- Job: closes the battery and electronics pack on the back of a walking exoskeleton, and is what people see from behind.
- Datum: on the back plate's rear face, midway across and 144 mm below its top edge; x across, y up, z rearward.
- Back plate: 288 mm wide, top edge at y = 144, upper corners R24.
- Six M3 screws come through the plate at x = ±135.6, y = 105, 10 and -85. Each ends in a threaded block, 12 x 24 x 12 mm, which this part must carry.
- Socket panel: 140 mm wide, face at y = -141, 60.5 mm high. It stays on the plate, and its sockets must be reachable from below.
- Contents: batteries and clamps 41.5 mm high, out to x = ±112 and up to y = 132; a contactor 45 mm high in the middle, with leads on its studs.
- A converter and a braking resistor give off heat.
- Indoor use, with knocks from chair backs.
- 40 a year, with little money for tooling.

The cover is a large, shallow box with no load but knocks. At 40 a year an injection mould would not pay, while a folded metal box would have hard corners. ABS sheet, vacuum-formed over one raised tool, suits it.

- The walls lean in by 3° so that the shell leaves the tool. Above 49 mm they slope further in, and a 14 mm radius rounds the rear edge.
- It is 74 mm deep with a nominal 2.4 mm wall. That leaves 71.6 mm inside, 26.6 mm above the contactor, for leads and air.
- The rim is trimmed to stand 0.5 mm clear of the plate, so the screws pull on the blocks and not on an uneven edge.
- A notch 141 mm wide and 61 mm high goes round the socket panel with 0.5 mm to spare. The cover lifts off with every lead still in place.
- Fifty-six 4 mm holes in the rear face, in an upper and a lower group, let warm air out.

The model, in CadQuery:

```python
"""Pack cover."""

import math
import cadquery as cq

SIDES = (-1, 1)  # the signs of y for the lower and the upper vents
PACK_W = 288
PACK_H = 288
PACK_D = 74
PACK_R = 24
PACK_LEAN = 12
PACK_EDGE = 14
PACK_WALL = 2.4
PACK_DRAFT = 3
PANEL_HALF = 70
PANEL_Y = -141
PANEL_H = 60.5
PANEL_FOOT = 18

PACK_SKIRT, PACK_GAP, VENT_D, VENT_PITCH = 49, 0.5, 4, 12
VENTS = [(VENT_PITCH * column, side * (66 + VENT_PITCH * row)) for side in SIDES for row in range(4) for column in range(-3, 4)]


def brick(x0, x1, y0, y1, z0, z1):
    return cq.Workplane("XY", origin=(x0, y0, z0)).box(x1 - x0, y1 - y0, z1 - z0, centered=False)


def drafted(z):
    return z * math.tan(math.radians(PACK_DRAFT))


def pack_section(inset, z, lean):
    return (
        cq.Sketch()
        .rect(PACK_W - 2 * (inset + lean), PACK_H - 2 * (inset + lean))
        .vertices()
        .fillet(PACK_R - inset)
        .reset()
        .moved(cq.Location((0, 0, z)))
    )


def pack_shape(inset):
    foot, slope = -1 if inset else 0, math.atan2(PACK_D - PACK_SKIRT, PACK_LEAN - drafted(PACK_SKIRT))
    return (
        cq.Workplane("XY")
        .placeSketch(
            pack_section(inset, foot, drafted(foot)),
            pack_section(inset, PACK_SKIRT, drafted(PACK_SKIRT)),
            pack_section(inset, PACK_D - inset, PACK_LEAN - inset * (1 - math.tan(slope / 2))),
        )
        .loft(ruled=True)
        .faces(">Z")
        .edges()
        .fillet(PACK_EDGE - inset)
    )


vents = cq.Workplane("XY", origin=(0, 0, PACK_D - 5)).pushPoints(VENTS).circle(VENT_D / 2).extrude(6)

result = (
    pack_shape(0)
    .cut(pack_shape(PACK_WALL))
    .cut(brick(-PACK_W, PACK_W, -PACK_H, PACK_H, -1, PACK_GAP))  # the trimmed rim stands clear of the plate
    .cut(brick(-PANEL_HALF - PACK_GAP, PANEL_HALF + PACK_GAP, -PACK_H, PANEL_Y + PANEL_FOOT, 0, PANEL_H + PACK_GAP))
    .cut(vents)
)
```
